- One of four supports that carry a laser engraver's frame and close the ends of its side rails; 2,000 a year.
- Datum: x inward from the frame's outer side, y up from the bench.
- The side rail's end covers x 0 to 20, y 35 to 75, with M5 threads at (10, 45) and (10, 65). The cross rail runs on inward, with an M5 nut slot at y 65.
- A cable chain's anchor needs two M4 bolts, at (9, 16) and (9, 31).
- A belt 6 mm wide leaves over the rail's end at x 10, its underside at y 73.8. A 3 mm lead passes the outer edge at y 45.
- A moving plate passes 1.5 mm outside x 0.
- A bed 22 mm high slides past at x 27.5.
- Load: 50 N down, half the machine's weight on one support.

The load is small, but many things pass this corner, so the foot is a flat profile whose outline does the work. It is cut by laser from 8 mm black acrylic, and its screw holes are drilled.

A leg as wide as the rail tapers to an 11 mm toe. Its rounded corners leave 7.5 mm flat, and over 7.5 x 8 mm, 50 N gives 0.8 MPa. At the bed's height the leg reaches x 17.4, which leaves the bed 10 mm. An arm runs inward to x 47, tapers from 40 mm high at the side rail to 19 mm at its end, and takes a third M5 screw at x 35, so the foot also ties the side rail to the cross rail.

The outer edge stays flush with the frame, clear of the moving plate. A notch 8 mm wide and 2.5 mm deep in the top lets the belt out. A second notch, 4 mm high and 3.4 mm deep, keeps the lead inside the outline. Every foot has the M4 holes, so one flat part, turned over, serves all four corners.

The model, in CadQuery:

```python
"""Foot."""

import cadquery as cq

RAIL_W = 20
RAIL_H = 40
RAIL_TOP = 75
RAIL_Z = RAIL_TOP - RAIL_H / 2
CORE = RAIL_W / 2  # the two cores, and the side slots, lie this far from the rail's middle
CLEAR = {2.5: 2.9, 3: 3.4, 4: 4.5, 5: 5.5}
PLATE = 8
FOOT_W, FOOT_ARM, FOOT_TOE, FOOT_R = 47, 19, (2, 13), 2  # an arm along the cross rail, and a leg as wide as the side rail, which tapers to its toe
FOOT_NUT, FOOT_BOLT, FOOT_HOLES = 35, 9, (16, 31)
LEAD_NOTCH = (4, 3.4)  # the emergency stop's lead passes the foot inside the side plate's way
NOTCH_W, NOTCH_DEEP = 8, 2.5

(outer, inner), under = FOOT_TOE, RAIL_TOP - RAIL_H
corners = [(outer, 0), (inner, 0), (RAIL_W, under), (FOOT_W, RAIL_TOP - FOOT_ARM), (FOOT_W, RAIL_TOP), (0, RAIL_TOP)]
sharp = cq.Vector(0, under, PLATE / 2)  # the one corner without a radius

foot = (  # x runs inward from the frame's side, y up from the table
    cq.Workplane("XY")
    .polyline(corners + [(0, under)])
    .close()
    .extrude(PLATE)
    .edges("|Z")
    .filter(lambda e: (e.Center() - sharp).Length > 1)
    .fillet(FOOT_R)
    .faces(">Z")
    .workplane(origin=(0, 0, 0))
    .pushPoints([(CORE, RAIL_Z - CORE), (CORE, RAIL_Z + CORE), (FOOT_NUT, RAIL_Z + CORE)])
    .hole(CLEAR[5])
    .pushPoints([(FOOT_BOLT, z) for z in FOOT_HOLES])
    .hole(CLEAR[4])
    .moveTo(CORE, RAIL_TOP)
    .rect(NOTCH_W, 2 * NOTCH_DEEP)  # the belt's tail
    .cutThruAll()
    .moveTo(0, RAIL_Z - CORE)
    .slot2D(2 * LEAD_NOTCH[1], LEAD_NOTCH[0])
    .cutThruAll()
)

result = foot
```
